A guard lock on one cabinet door grips a steel tongue on the other, and this piece carries the tongue. The lock holds against a pull of 2,000 N, square to the door. Three M6 studs, 25 mm apart in a vertical row, come through the middle of a door upright 25.4 mm wide. The tongue's centre lies 35.3 mm to the side of that row, level with the middle stud, beyond the upright. Its foot is 6 mm thick and is held by two M5x12 screws, 20 mm above and below centre. The welded doors can differ in height, so the tongue must adjust by 3 mm up and down. The yearly need is 40.

The tongue hangs beside its support, so the plate works as a short cantilever: 2,000 N at 35.3 mm is 70.6 N m. Taken as a simple beam, the section through the three slots, with 38 mm of metal left, sees at most 275 MPa at a thickness of 6.35 mm. S355 carries that, while by this sum S235 would yield.

The plate is 80 mm wide and 76 mm high. Its edge reaches the far side of the upright and presses there as a heel. The upright's corner is rounded, so the heel bears about 9.5 mm behind the studs. They share 2,000·44.8/9.5 = 9.4 kN, about 3.1 kN each.

The slots are vertical and 6.6 mm wide, with 6 mm of travel, which gives the ±3 mm. Two M5 threads take the tongue's foot, and the thickness gives the screws their full 6 mm. Three more M5 threads lie 18 mm nearer the studs.

The plate is laser-cut, tapped in a jig and zinc-plated, since paint under the nuts would creep and loosen them.

The model, in build123d:

```python
"""Actuator plate, as it sits on its door: the origin is on the hinge axis at floor level, Y runs into the cabinet and Z up. The middle stud is at X -527.3, Z 308, and the tongue lies toward +X from it."""

from build123d import *

SHEET = 1.9
PLATE_6 = 6.35
PITCH = {3: 0.5, 4: 0.7, 5: 0.8, 6: 1, 8: 1.25, 12: 1.75}  # metric coarse
CORE = {3: 2.5, 4: 3.3, 5: 4.2, 6: 5, 8: 6.8, 12: 10.2}
CLEAR = {3: 3.4, 4: 4.5, 5: 5.5, 6: 6.6, 8: 9}
DRILL_POINT = 0.3  # times the diameter, for 118 degrees
WAYS = {"+x": (1, 0, 0), "-x": (-1, 0, 0), "+y": (0, 1, 0), "-y": (0, -1, 0), "+z": (0, 0, 1), "-z": (0, 0, -1)}
ORIGIN = [(0, 0)]
CUT = Mode.SUBTRACT


def grid(us, vs):
    return [(u, v) for u in us for v in vs]


def on(way, level, points=ORIGIN):
    """Places on the face that looks this way; the points are the other two coordinates, in the order x, y, z."""
    k = "xyz".index(way[1])
    return [Location(Plane((*p[:k], level, *p[k:]), x_dir=(0, 1, 0) if k == 0 else (1, 0, 0), z_dir=WAYS[way])) for p in points]


def block(xs, ys, zs, mode=Mode.ADD):
    with Locations((sum(xs) / 2, sum(ys) / 2, sum(zs) / 2)):
        Box(*(abs(b - a) for a, b in (xs, ys, zs)), mode=mode)


def slotted(places, d, travel, depth, rotation=0):
    """Slots in which a screw or a dowel has this travel."""
    with BuildSketch(mode=Mode.PRIVATE) as slot:
        SlotCenterToCenter(travel, d, rotation=rotation)
    for at in places:
        extrude(Plane(at) * slot.sketch, amount=-depth, mode=CUT)


def outline(points):
    return Face(Wire.make_polygon(points))


def hole(places, kind, size, depth, wall):
    """A machined hole at each place; wall lists (diameter, depth) from its mouth down."""
    steps = [(0, -0.3), (wall[0][0], -0.3), *wall] + ([(0, wall[-1][1])] if wall[-1][0] else [])
    tool = Solid.revolve(outline([(d / 2, 0, -z) for k, (d, z) in enumerate(steps) if k != 2 or d != wall[1][0]]), 360, Axis.Z)
    with Locations(*places):
        add(tool, mode=CUT)


def tapped(places, m, depth, blind=False):
    core, full = CORE[m], depth + 2 * PITCH[m]
    end = [(m, depth), (core, depth), (core, full), (0, full + DRILL_POINT * core)] if blind else [(m, depth + 0.3)]
    hole(places, "tapped", m, depth, [(m, 0), *end])


SYSTEM_PITCH = 25


def moved_by(points, x, y):
    return [(x + u, y + v) for u, v in points]


HINGE_X = 590
DOOR_FACE = -10
DOOR_BACK = DOOR_FACE + SHEET
INNER_TUBE = (25.4, 25.4, 2.1)
INNER_X = (38, 540)
INNER_FACE = DOOR_BACK + INNER_TUBE[0]
LOCK_PLATE, LOCK_TRAVEL = PLATE_6, 6
SWITCH_X = (673, 703)
LOCK_X = sum(SWITCH_X) / 2
UPRIGHT_X = INNER_X[1] - INNER_TUBE[0] / 2
ACTUATOR_Z, ACTUATOR_X, ACTUATOR_FEET, ACTUATOR_PLATE = 308, 2 * HINGE_X - LOCK_X, grid([0], (-20, 20)), (80, 76)
ACTUATOR_STUDS = grid([UPRIGHT_X], [ACTUATOR_Z + k * SYSTEM_PITCH for k in (-1, 0, 1)])


def handed(hand, points):
    return [(hand * x, z) for x, z in points]


(wide, high), face = ACTUATOR_PLATE, INNER_FACE + LOCK_PLATE
with BuildPart() as plate:
    block((-INNER_X[1], wide - INNER_X[1]), (INNER_FACE, face), (ACTUATOR_Z - high / 2, ACTUATOR_Z + high / 2))
    fillet(plate.edges().filter_by(Axis.Y), 6)
    slotted(on("+y", face, handed(-1, ACTUATOR_STUDS)), CLEAR[6], LOCK_TRAVEL, LOCK_PLATE, 90)
    tapped(on("+y", face, moved_by(ACTUATOR_FEET, -ACTUATOR_X, ACTUATOR_Z) + moved_by(ACTUATOR_FEET + ORIGIN, -ACTUATOR_X - 18, ACTUATOR_Z)), 5, LOCK_PLATE)

result = plate.part
```
